Design the joint between an upright post and the boom that aims a light sensor at the rotor's shaft on our balancing machine. It must slide and turn on the post, and give the boom a swivel at right angles to it.

The post is a 16 mm round steel bar. Take its axis as zero. The swivel axis is horizontal and passes 18 mm beside it. On that axis a 30 mm sleeve with a 20.25 mm bore, which holds the boom, bears on a flat face of this part. An M8 screw, 35 mm long under its head, comes through from the opposite side and draws the sleeve on. The thread it enters starts 1 mm beyond the face and needs at least 8 mm of screw.

Boom and sensor are light, but someone may knock the boom's end with 50 N, 180 mm from the post: 9 N m. The setting should hold. One operator resets it with a spanner and a hexagon key. Yearly need: 100.

Two crossing holes in a block make this joint, so I saw it from 25 mm square bright C45 bar, 50.5 mm long, and drill and tap it in a jig. The bar's own flat sides serve as the sleeve's seat.

The post's bore is 16.25 mm, enough play to slide by hand. The swivel's 8.4 mm hole crosses it 18 mm away, with 5.7 mm of steel between the two. Through 25 mm of block the 35 mm screw still enters its thread by 9 mm.

An M8 screw in the block's end presses on the post. Nearly 12 mm of steel lie between bore and end, enough for nine turns of thread. Tightened to 10 N m it pushes with 10 / (0.2 × 0.008) ≈ 6.3 kN. Friction on both sides of the post then holds 2 × 0.15 × 6,300 × 0.008 ≈ 15 N m, against 9 from the knock.

The thinnest walls, 4.4 mm on each side of the bore, see 6,300 / (2 × 4.4 × 25) ≈ 29 MPa.

CAD program (FreeCAD, mm):

```python
"""Stand clamp."""

import FreeCAD as App
import Part
from FreeCAD import Vector

SWIVEL_W = 25
SWIVEL_OFF = 18
SWIVEL_END = 38
SWIVEL_PLAY = 0.25
STAND_D = 16
X, Y, Z = Vector(1, 0, 0), Vector(0, 1, 0), Vector(0, 0, 1)


def make_swivel_block(bar):
    """Slides on a bar along x, and is set by a bolt in its end; the swivel turns about z.
    The origin lies on the swivel's axis; the upright post's axis runs along x at y = 18."""
    half = SWIVEL_W / 2
    clamp = Part.makeBox(SWIVEL_W, half + SWIVEL_END, SWIVEL_W, Vector(-half, -half, -half))
    holes = [
        Part.makeCylinder((bar + SWIVEL_PLAY) / 2, SWIVEL_W, Vector(-half, SWIVEL_OFF, 0), X),
        Part.makeCylinder(8 / 2, SWIVEL_END - SWIVEL_OFF, Vector(0, SWIVEL_END, 0), -Y),
        Part.makeCylinder(8.4 / 2, SWIVEL_W, Vector(0, 0, -half), Z),
    ]
    for hole in holes:
        clamp = clamp.cut(hole)
    return clamp.removeSplitter()


result = make_swivel_block(STAND_D)
Part.show(result)
```
